The handle of a haptic device is closed by several shells. This one covers the finger's side, between the shell below and the cap above. Positions: x and y from the handle's turning axis, z from the underside of its inner plate.

- The shell below ends at z = 12.2. The cap begins at z = 31.3 from x = 29 on. Over the rest of the top edge, the arm that carries the handle turns at z = 33. The opposite shell meets this one on y = 0.
- The outer surface must run flush with them: 16.5 mm from the centre line, rounded about the turning axis and about a second axis at x = 34.
- Inside, a metal frame offers a flat at y = 14.3, from x = 0 to 20 and z = 22 to 31.5. A 26 mm motor stands on the second axis.
- A finger lever sweeps below z = 10.5, and the peg that tightens its rope below z = 10.85. Its hub, 16 mm across, rises to z = 25 at (36, 30).
- The part must come off with the lever in place.
- It is held in the hand for hours. 20 a year.
- At their lasting currents the two motors in the handle leave its shells at 46 °C in a room of 23 °C. The controller turns the currents down before 48 °C.

The lever's hub blocks the straight way out, so the band must be able to turn. Its end is round about the motor's axis. The cap and the opposite shell stand in its way and come off first, and the carrying arm is turned away from the finger's side. Once its own screws are out too, it swings 32° about that axis and lifts off.

It is half of a tube with 2 mm walls, from z = 12.5 to 31. That leaves a 0.3 mm seam to the shell below and to the cap, 2 mm under the turning arm, 2 mm over the lever and 1.65 mm over its peg. The inner radius of 14.5 mm clears the motor by 1.5 mm.

Two M2.5 countersunk screws at x = 4 and 17.5 go into the frame. Behind each, a 7 mm pad stands 0.2 mm proud of the inner wall and meets the metal. The cones centre the shell, which keeps the outside flush, and the heads don't stand out under the fingers.

PA12 feels less cold than metal and can be printed from powder without a mould, which suits 20 a year. It is painted white.

Skin that touches the handle for hours bears about 43 °C, and the shells reach 46 °C. The cure lies in the motors' currents, not in this band, so the controller's designer is asked to bring its limit down from 48 to 43 °C. In a room of 23 °C that is a rise of 20 K instead of 23, which takes about 7% off the motors' lasting currents. The band has the same shape with either limit. Until the limit is lowered, the handle gets too warm to be held for hours.

The part in build123d (millimetres):

```python
"""Finger band. The finger's side above the lever. It swings out about the yaw motor and lifts off, with the lever in place."""

from build123d import *

YAW_MOTOR_X = 34
GRIP_R = 16.5
GRIP_WALL = 2
GRIP_LOW = -58
GRIP_TOP = 31
FRAME_SCREWS = ((4, 26.5), (17.5, 26.5))
SHELL_TIE = (34, -47)
SHELL_SEAM = 12.5
GRIP_VENTS = (3, 10, 17, 24, 31)
CLEARANCE = {2: 2.4, 2.5: 2.9, 3: 3.4, 4: 4.5, 5: 5.5, 6: 6.6, 8: 9, 10: 11}
Y = Vector(0, 1, 0)
CUT = Mode.SUBTRACT


def on_z(z):
    return Plane.XY.offset(z)


def block(x, y, z, mode=Mode.ADD):
    add(Solid.make_box(x[1] - x[0], y[1] - y[0], z[1] - z[0], Plane((x[0], y[0], z[0]))), mode=mode)


def boss(d, at, way, length, mode=Mode.ADD):
    add(Solid.make_cylinder(d / 2, length, Plane(at, z_dir=way)), mode=mode)


def cone(d0, d1, at, way, length, mode=Mode.ADD):
    add(Solid.make_cone(d0 / 2, d1 / 2, length, Plane(at, z_dir=way)), mode=mode)


def hole(d, at, way, depth):
    boss(d, at, way, depth, CUT)


def countersunk(d, at, way, depth):
    """For an ISO 10642 head."""
    hole(CLEARANCE[d], at, way, depth)
    cone(2.24 * d, CLEARANCE[d], at, way, (2.24 * d - CLEARANCE[d]) / 2, CUT)


FRAME_R = GRIP_R - GRIP_WALL - 0.2


def grip_half(side, screws):
    """Countersunk screws draw its pads onto the metal, and centre it there."""
    with BuildPart() as shell:
        for inset, mode in ((0, Mode.ADD), (GRIP_WALL, CUT)):
            with BuildPart(mode=mode) as body:
                with BuildSketch(on_z(GRIP_LOW + inset)):
                    with Locations((YAW_MOTOR_X / 2, 0)):
                        SlotCenterToCenter(YAW_MOTOR_X, 2 * (GRIP_R - inset))
                extrude(amount=GRIP_TOP - GRIP_LOW)
                fillet(body.edges().group_by(Axis.Z)[0], 5 - inset)
        boss(8, (SHELL_TIE[0], 0, SHELL_TIE[1]), Y * side, GRIP_R - 1)
        block((-60, 60), sorted((0, -side * 40)), (-90, 60), CUT)
        for x in GRIP_VENTS:
            block((x - 1.25, x + 1.25), sorted((side * 2.5, side * 10)), (GRIP_LOW, GRIP_LOW + GRIP_WALL), CUT)
        for x, z in screws:
            boss(7, (x, side * FRAME_R, z), Y * side, 1)
            countersunk(2.5, (x, side * GRIP_R, z), Y * -side, GRIP_R - FRAME_R)
    return shell.part


with BuildPart() as band:
    add(grip_half(1, FRAME_SCREWS))
    split(bisect_by=on_z(SHELL_SEAM), keep=Keep.TOP)

result = band.part
```
